- Deck of a small two-wheeled indoor robot; it carries every other unit. 200 a year, at most 70 g.
- Datum: midpoint of the axle line, x to the rear, y to the right, mm. The axle runs 16.65 above the top face.
- Wheels: 60.3 across, 15.2 wide, centred at y ±67.4; they reach through the deck.
- M3 screws: motor mounts (±11, ±50.5); battery posts (±24.25, ±28.25); circuit board (34 and 58, 0 and 49); bottle guide (-57.2, ±35).
- M2 screws for the outer axle brackets: (±5, ±79.6).
- Caster cups, 17.2 across, pass through at (±50, ±70.5), each with an M3 screw at (±39.3, ±59.7).
- A 6.35 rod passes through at (-36.5, 0).
- A bottle needs the circle of radius 38.5 about (-79.5, 0) free.
- Loads: 2.7 N at each wheel; a 10 N press near a rear corner.

The deck joins about two dozen fixed points within 70 g. I take 3 mm aluminium 5052, laser-cut: it stays flat, which keeps the axle supports level, and any outline costs no tool.

The outline is 124 × 165 mm. Its R12 corners are concentric with the caster holes and leave a 3.25 mm rim round them. Solid between its holes the plate would weigh about 129 g, so I open windows and keep 3 mm webs that run straight from hole to hole, with round pads at most screws. That brings it to about 53 g.

Each wheel gets a closed slot of 55.6 × 18.8 mm. At the deck's top the tyre's chord is 50 mm, so 2.7 mm stays free at each end. The 5 mm strip outside the slot carries the bracket.

Some holes lie near an edge: 0.9 mm at the bracket's screws, 1.15 at the rod and 1.3 at the guide's bolts. Such holes are drilled, and the edges are tumbled to take off the burrs.

CAD program (CadQuery, mm):

```python
"""Frame. x and y are the brief's; z is 0 on the underside, 19.65 below the axle."""

import math
import cadquery as cq

M3_CLEAR = 3.4
M2_CLEAR = 2.4
FRAME_L, FRAME_W, FRAME_T, FRAME_R = 124, 165, 3, 12
WEB, BORDER, PAD_R, WINDOW_R = 3, 5.8, 4.7, 3
SLOT_L, SLOT_IN_Y, SLOT_OUT_Y, SLOT_R = 55.6, 58.7, 77.5, 1.5
CORNER_WINDOW_X, WINDOWS_Y = 51, 59.3
POST_X = 24.25
POST_Y = 28.25
CASTER_X, CASTER_Y = FRAME_L / 2 - FRAME_R, FRAME_W / 2 - FRAME_R
CUP_SCREW_X, CUP_SCREW_Y = 39.3, 59.7
MOUNT_SCREW_X, MOUNT_SCREW_Y, MOUNT_PAD_Y = 11, 50.5, 49
BRACKET_SCREW_X, BRACKET_SCREW_Y = 5, 79.6
MOUNT_W = 28.6
CUP_HOLE_D = 17.5
GUIDE_X = -79.5
GUIDE_R = 38.5
GUIDE_BAR = 6
GUIDE_SCREW_ANGLE = 57.5
GUIDE_SCREW_X = GUIDE_X + (GUIDE_R + GUIDE_BAR / 2) * math.cos(math.radians(GUIDE_SCREW_ANGLE))
GUIDE_SCREW_Y = (GUIDE_R + GUIDE_BAR / 2) * math.sin(math.radians(GUIDE_SCREW_ANGLE))
DOWEL_X = -36.5
DOWEL_HOLE_D = 6.7
BOARD_X = 46
BOARD_HOLES_X = 24
BOARD_HOLES_Y = 49
SIDES = (-1, 1)
CORNERS = [(sx, sy) for sx in SIDES for sy in SIDES]
POSTS = [(sx * POST_X, sy * POST_Y) for sx, sy in CORNERS]
CASTERS = [(sx * CASTER_X, sy * CASTER_Y) for sx, sy in CORNERS]
CUP_SCREWS = [(sx * CUP_SCREW_X, sy * CUP_SCREW_Y) for sx, sy in CORNERS]
MOUNT_SCREWS = [(sx * MOUNT_SCREW_X, sy * MOUNT_SCREW_Y) for sy, sx in CORNERS]
BRACKET_SCREWS = [(sx * BRACKET_SCREW_X, sy * BRACKET_SCREW_Y) for sy, sx in CORNERS]
GUIDE_SCREWS = [(GUIDE_SCREW_X, sy * GUIDE_SCREW_Y) for sy in SIDES]
BOARD_HOLES = [(sx * BOARD_HOLES_X / 2, y) for sx in SIDES for y in (0, BOARD_HOLES_Y)]
BOARD_SCREWS = [(BOARD_X + x, y) for x, y in BOARD_HOLES]
SLOTS = [(0, sy * (SLOT_IN_Y + SLOT_OUT_Y) / 2) for sy in SIDES]


def frame_windows():
    """The lightening windows: what is left between the webs, which run from hole to hole."""
    edge = FRAME_L / 2 - BORDER
    near_in, far_in, near_out, far_out = BOARD_SCREWS
    webs = [(near_in, near_out), ((POST_X, -POST_Y), (-GUIDE_SCREW_X, -GUIDE_SCREW_Y)), (far_out, CUP_SCREWS[3])]
    for (sx, sy), post, cup_screw, caster in zip(CORNERS, POSTS, CUP_SCREWS, CASTERS):
        webs += [(post, (0, 0)), (post, (sx * MOUNT_SCREW_X, sy * MOUNT_SCREW_Y)), (cup_screw, caster)]
        webs += [(post, far_in if sx > 0 and sy > 0 else cup_screw), (post, near_in if sx > 0 else (DOWEL_X, 0))]
        if sx < 0:
            webs.append((post, (GUIDE_SCREW_X, sy * GUIDE_SCREW_Y)))
    outline = [(edge, -GUIDE_SCREW_Y), (edge, WINDOWS_Y), (-CORNER_WINDOW_X, WINDOWS_Y), (-edge, GUIDE_SCREW_Y), (-edge, -GUIDE_SCREW_Y),
               (-CORNER_WINDOW_X, -WINDOWS_Y), (CORNER_WINDOW_X, -WINDOWS_Y)]
    field = cq.Sketch().polygon(outline + outline[:1])
    for (x0, y0), (x1, y1) in webs:
        field = field.push([((x0 + x1) / 2, (y0 + y1) / 2)]).rect(
            math.hypot(x1 - x0, y1 - y0), WEB, angle=math.degrees(math.atan2(y1 - y0, x1 - x0)), mode="s")
    slot_rim = (
        cq.Sketch()
        .rect(SLOT_L + 2 * WEB, SLOT_OUT_Y - SLOT_IN_Y + 2 * WEB)
        .vertices()
        .fillet(SLOT_R + WEB)
        .reset()
    )
    # a short slot between each wheel and caster
    x0, y0, y1 = SLOT_L / 2 + WEB, WINDOWS_Y + WEB, FRAME_W / 2 - WEB
    short_slots = [(sx * (x0 + CUP_SCREW_X + 1) / 2, sy * (y0 + y1) / 2) for sx, sy in CORNERS]
    field = (
        field
        .push([(DOWEL_X, 0)]).circle(DOWEL_HOLE_D / 2 + WEB, mode="s")
        .push([(GUIDE_X, 0)]).circle(GUIDE_R + WEB, mode="s")
        .push(SLOTS).each(lambda loc: slot_rim.moved(loc), mode="s")
        .push([(0, sy * (MOUNT_PAD_Y + SLOT_IN_Y) / 2) for sy in SIDES])
        .rect(MOUNT_W, SLOT_IN_Y - MOUNT_PAD_Y, mode="s")
        .push([(far_in[0], (far_in[1] + WINDOWS_Y) / 2)])
        .rect(2 * PAD_R, WINDOWS_Y - far_in[1], mode="s")
        .push(short_slots).rect(CUP_SCREW_X + 1 - x0, y1 - y0)
        .push(CASTERS).circle(CUP_HOLE_D / 2 + WEB, mode="s")
        .push(POSTS + CUP_SCREWS + MOUNT_SCREWS + BOARD_SCREWS).circle(PAD_R, mode="s")
        .reset()
        .clean()
    )
    windows = [f for f in field.faces().vals() if f.Area() > 2 * math.pi * WINDOW_R ** 2]
    return [w for f in windows for inner in f.outerWire().offset2D(-WINDOW_R) for w in inner.offset2D(WINDOW_R)]


windows = cq.Workplane("XY").newObject(frame_windows()).toPending().extrude(FRAME_T)
slots = (
    cq.Workplane("XY")
    .pushPoints(SLOTS)
    .rect(SLOT_L, SLOT_OUT_Y - SLOT_IN_Y)
    .extrude(FRAME_T)
    .edges("|Z")
    .fillet(SLOT_R)
)
recess = cq.Workplane("XY").center(GUIDE_X, 0).circle(GUIDE_R).extrude(FRAME_T)  # recess for the bottle

frame = (
    cq.Workplane("XY")
    .rect(FRAME_L, FRAME_W)
    .extrude(FRAME_T)
    .edges("|Z")
    .fillet(FRAME_R)
    .cut(recess)
    .cut(slots)
    .cut(windows)
    .faces(">Z")
    .workplane(origin=(0, 0, FRAME_T))
    .pushPoints(CASTERS)
    .hole(CUP_HOLE_D)
    .pushPoints([(DOWEL_X, 0)])
    .hole(DOWEL_HOLE_D)
    .pushPoints(POSTS + MOUNT_SCREWS + BOARD_SCREWS + GUIDE_SCREWS + CUP_SCREWS)
    .hole(M3_CLEAR)
    .pushPoints(BRACKET_SCREWS)
    .hole(M2_CLEAR)
)

result = frame
```
